This bracket closes a motor's housing, carries the rear bearing and holds the encoder. Datum: its joint with the housing, rearward positive, mm.

- Housing: 60 square with corners relieved from 20 off the middle, bore 55. Four M3 screws at (17, 27) and its quarter turns.
- Encoder cover: same outline, bore 53, joint at 4. Its four long M3 screws pass through at the mirrored places.
- Bearing, 28 x 8, from −4.7 to 3.3. It must slide, against a wave washer of 27.5 outside and 40 N that needs 1.5 behind it. Radial load 61 N.
- The 12 mm shaft passes through.
- Encoder feet: two M2.5 screws, 22 either side of the axis, on a face at 7.5, entering 4.8.
- A connector at the top, between radii 17.6 and 24.1, reaches back to −3.05. Its plug leaves upward through a slot in the housing; the plug reaches back to −3.75, the slot to −3.35.

Both joints take O-rings of 1 mm cord. Splashes outside, hot inside. 100,000 a year.

Bearing and both neighbours must share one axis, so all three fits are turned on one A380 die casting. Spigots 3.5 mm long, 0.04 mm under their bores, centre housing and cover. Each has a groove that leaves its 1 mm cord 0.8 mm, a squeeze of 20 %.

The bearing's boss has a wall of 2.7 to 3.2 mm. Its seat is bored to 28.02 mm so that the outer ring slides, and runs to 4.8 mm to give the washer its 1.5 mm. The seat is plain aluminium and may wear; an inserted steel sleeve would cost another part.

A cored ring round the boss makes room for the connector and keeps the casting thin, with a web of 2.7 mm. Six ribs stiffen the web. Two of them lie behind the encoder's screws and lengthen those threads to 5 mm.

Draft: cored walls 3°, ribs 6°, outside 1°.

The part in build123d (millimetres):

```python
"""Rear bracket. Its joint with the housing is z = 0, with Z rearward and Y up.

BRACKET_AT, COVER_AT and REAR_BEARING_AT count from the motor's mounting face, at its front.
"""

from math import cos, radians, sin, tan
from build123d import *

FRAME = 60
FLAT, EDGE_R, RELIEF_R = 20, 2, 3.2  # the corner reliefs clear the heads of the M5 screws that mount the motor
BRACKET_AT = 92.7
COVER_AT = 96.7
SCREW_NEAR, SCREW_FAR = 17, 27  # body screws stand in a pinwheel, the cover's in its mirror image
DRAFT, CORE_DRAFT, CAST_R, LEAD_IN = 1, 3, 0.6, 0.5
M3_CLEAR = 3.4
SPIGOT_D, SPIGOT_L, SPIGOT_PLAY = 53, 3.5, 0.04
GROOVE_W = 1.3
GROOVE_DEPTH = 0.8
GROOVE_FROM = 1.2
PILOT_CHAMFER = 0.3
REAR_BEARING, REAR_BEARING_AT = (12, 17.1, 28, 8), 88  # 6001
WAVE_ROOM = 1.5
STATOR_D = 55
BRACKET_T = COVER_AT - BRACKET_AT
SEAT_PLAY, REAR_BOSS_D, REAR_BOSS_OUT, REAR_HOLLOW_D, REAR_HOLE_D = 0.02, 34.4, 5, 48.4, 18
RIBS, RIB_R, RIB_W, RIB_TOP = 6, 21, 6.4, 2.5
SEAT_FLOOR = REAR_BEARING_AT + REAR_BEARING[3] + WAVE_ROOM - BRACKET_AT
EAR_CIRCLE = 44


def polar(r, angle):
    return r * cos(radians(angle)), r * sin(radians(angle))


def turn(point, angle):
    c, s = polar(1, angle)
    return point[0] * c - point[1] * s, point[0] * s + point[1] * c


def slope(depth, angle):
    return depth * tan(radians(angle))


BODY_SCREWS = [turn((SCREW_NEAR, SCREW_FAR), 90 * k) for k in range(4)]
COVER_SCREWS = [(-x, y) for x, y in BODY_SCREWS]
EAR_SCREWS = [(EAR_CIRCLE / 2, 0), (-EAR_CIRCLE / 2, 0)]


def outline(corners, plane=Plane.XY):
    """A closed outline through (x, y) or (x, y, radius)."""
    with BuildSketch(plane) as sketch:
        Polygon(*[c[:2] for c in corners], align=None)
        for radius in {c[2] for c in corners if len(c) > 2}:
            round_ones = [Vector(*c[:2]) for c in corners if c[2:] == (radius,)]
            fillet([v for v in sketch.vertices() if any((Vector(v) - p).length < 1e-4 for p in round_ones)], radius)
    return sketch.sketch


def half_section(corners):
    """An outline of (radius, z), to be revolved about Z."""
    return outline(corners, Plane.XZ)


def body_corners():
    h = FRAME / 2
    quarter = [(h, FLAT, EDGE_R), (FLAT, FLAT, RELIEF_R), (FLAT, h, EDGE_R)]
    return [(*turn(c, 90 * k), c[2]) for k in range(4) for c in quarter]


def spigot(d, root, way):
    """The flank of a spigot in a bore d, from its root to its end: O-ring groove and lead-in."""
    r, floor = (d - SPIGOT_PLAY) / 2, d / 2 - GROOVE_DEPTH
    steps = [(r, 0), (r, GROOVE_FROM), (floor, GROOVE_FROM), (floor, GROOVE_FROM + GROOVE_W), (r, GROOVE_FROM + GROOVE_W),
             (r, SPIGOT_L - PILOT_CHAMFER), (r - PILOT_CHAMFER, SPIGOT_L)]
    return [(x, root + way * z) for x, z in steps]


def bracket_hollow():
    """The cored ring round the rear bearing's boss, with six ribs on its floor."""
    top = -REAR_BOSS_OUT - 1
    lean = slope(SEAT_FLOOR - top, CORE_DRAFT)
    with BuildPart() as hollow:
        revolve(half_section([(REAR_BOSS_D / 2, SEAT_FLOOR, 0.8), (REAR_HOLLOW_D / 2, SEAT_FLOOR, 0.8), (REAR_HOLLOW_D / 2 + lean, top),
                              (REAR_BOSS_D / 2 - lean, top)]), Axis.Z)
        with BuildSketch(Plane.XY.offset(RIB_TOP)):
            with PolarLocations(RIB_R, RIBS):
                Rectangle(2 * RIB_W, RIB_W)
        extrude(amount=BRACKET_T, taper=-2 * CORE_DRAFT, mode=Mode.SUBTRACT)
        fillet(hollow.edges(Select.NEW), CAST_R)
    return hollow.part


def bracket_bore():
    seat, back = (REAR_BEARING[2] + SEAT_PLAY) / 2, BRACKET_T + SPIGOT_L
    return [(seat + LEAD_IN, -REAR_BOSS_OUT), (seat, LEAD_IN - REAR_BOSS_OUT), (seat, SEAT_FLOOR), (REAR_HOLE_D / 2, SEAT_FLOOR), (REAR_HOLE_D / 2, back)]


back = BRACKET_T + SPIGOT_L
with BuildPart() as bracket:
    extrude(outline(body_corners()), amount=BRACKET_T, dir=(0, 0, 1), taper=DRAFT)
    # a spigot to each side and the bearing's boss
    revolve(half_section([(0, -REAR_BOSS_OUT), (RIB_R, -REAR_BOSS_OUT), (RIB_R, -SPIGOT_L), *spigot(STATOR_D, 0, -1)[::-1],
                          *spigot(SPIGOT_D, BRACKET_T, 1), (0, back)]), Axis.Z)
    add(bracket_hollow(), mode=Mode.SUBTRACT)
    revolve(half_section([(0, -REAR_BOSS_OUT), *bracket_bore(), (0, back)]), Axis.Z, mode=Mode.SUBTRACT)
    for places, d in ((BODY_SCREWS + COVER_SCREWS, M3_CLEAR), (EAR_SCREWS, 2.5)):
        with Locations(*places):
            Hole(d / 2)

result = bracket.part
```
